- Job: one side of the rocking frame that carries a floor scrubber's drive wheels and rear castors. 800 a year.
- Datum: the wheel axis on the outer face; x to the rear, y up.
- Bearing housing, outside: spigot 56 mm, flange 96 mm, four M6 on an 80 mm circle at 45°. The screws go on into a gearbox on the inner face.
- Pivot pin: 20 mm, at (35, 74).
- Cross tube 20 × 40 mm, upright, ends on the inner face at (130, 30).
- Castor foot meets the inner face from x 87 to 143, y −25 to −17.
- Rocking: 4° tail down, 7° tail up. Two 20 mm buffers end it; their flat faces are at y 96, x −35 and 130.
- The turning wheel starts 15 mm outside.
- Load: 420 N at the tyre, 35 mm outside; three times that at thresholds.
- Wet floor, detergent.

All that is fixed to this piece sits on two parallel faces, so it is a flat plate: 8 mm S235, laser cut, welded to tube and foot, then powder coated. Being flat, it serves both sides.

The wheel's offset bends it out of plane: 1,260 N × 39 mm = 49 N m. Across the 152 mm of plate left beside the housing's hole that gives 49,000/(152 × 8²/6) = 30 MPa. The 8 mm is there for the pin's seat and the weld to the foot more than for strength.

The top edge has two slopes, 4° to the front and 7° to the rear, so it lies flat on a buffer at each end of the rocking instead of biting it with a corner. Their ridge leaves 12 mm of metal over the pivot hole.

The plate reaches 50 mm below the axle to back the whole flange, and 5 mm below the castor foot for its weld. The housing's hole is 56.3 mm. Bolt holes and pivot are finished after welding, the two pivots reamed in line.

CAD program (build123d, mm):

```python
"""Side member. One side of the rocker. Its top edges lie flat on the buffers at the ends of the rocking. Its origin is on the axle; x runs to the rear and y up."""

import math
from build123d import *

CLEAR = {3: 3.4, 4: 4.5, 5: 5.5, 6: 6.6, 8: 9, 10: 11}
HEAVY_PLATE = 8
AXLE_Y = 20
WHEEL_D = 200
AXLE_Z = WHEEL_D / 2
HOUSING_SPIGOT = (56, 4)
HOUSING_FLANGE = (96, 6)
HOUSING_BOLTS = 80
PIVOT_Y, PIVOT_Z, ROCK = 55, 174, (-4, 7)  # it tips so many degrees, tail down and tail up, on to hard polyurethane buffers
PIVOT_BUSH = (20, 23, 30, HEAVY_PLATE)
PIVOT_EYE = 22
ROCKER_Y = (-30, 178)
ROCKER_TAIL_Z = 70


def ring_of(count, circle, first=0, z=0):
    """Places on a bolt circle."""
    return [Rot(0, 0, first + 360 * k / count) * Pos(circle / 2, 0, z) for k in range(count)]


def pierce(d, spots):
    """Round holes in the sketch that is open."""
    with Locations(*spots):
        Circle(d / 2, mode=Mode.SUBTRACT)


def spots_of(places):
    return [(place.position.X, place.position.Y) for place in places]


(front, rear), half, tail, pivot = (y - AXLE_Y for y in ROCKER_Y), HOUSING_FLANGE[0] / 2 + 2, ROCKER_TAIL_Z - AXLE_Z, Vector(PIVOT_Y - AXLE_Y, PIVOT_Z - AXLE_Z)

def top(x, tip):
    return x, pivot.Y + PIVOT_EYE / math.cos(math.radians(tip)) - (x - pivot.X) * math.tan(math.radians(tip))

ridge = top(pivot.X + PIVOT_EYE * math.tan(math.radians(sum(ROCK) / 2)), ROCK[0])
with BuildPart() as part:
    with BuildSketch() as plan:
        Polygon((front, -half), (half, -half), (half + 30, tail), (rear, tail), top(rear, ROCK[1]), ridge, top(front, ROCK[0]), align=None)
        fillet(plan.vertices().group_by(Axis.Y)[0], 24)
        fillet(plan.vertices().filter_by(lambda v: v.Y > 0 or v.X > rear - 1), 5)
        Circle(HOUSING_SPIGOT[0] / 2 + 0.15, mode=Mode.SUBTRACT)
        pierce(CLEAR[6], spots_of(ring_of(4, HOUSING_BOLTS, 45)))
        pierce(PIVOT_BUSH[0], [pivot])
    extrude(amount=HEAVY_PLATE, dir=(0, 0, 1))

result = part.part
```
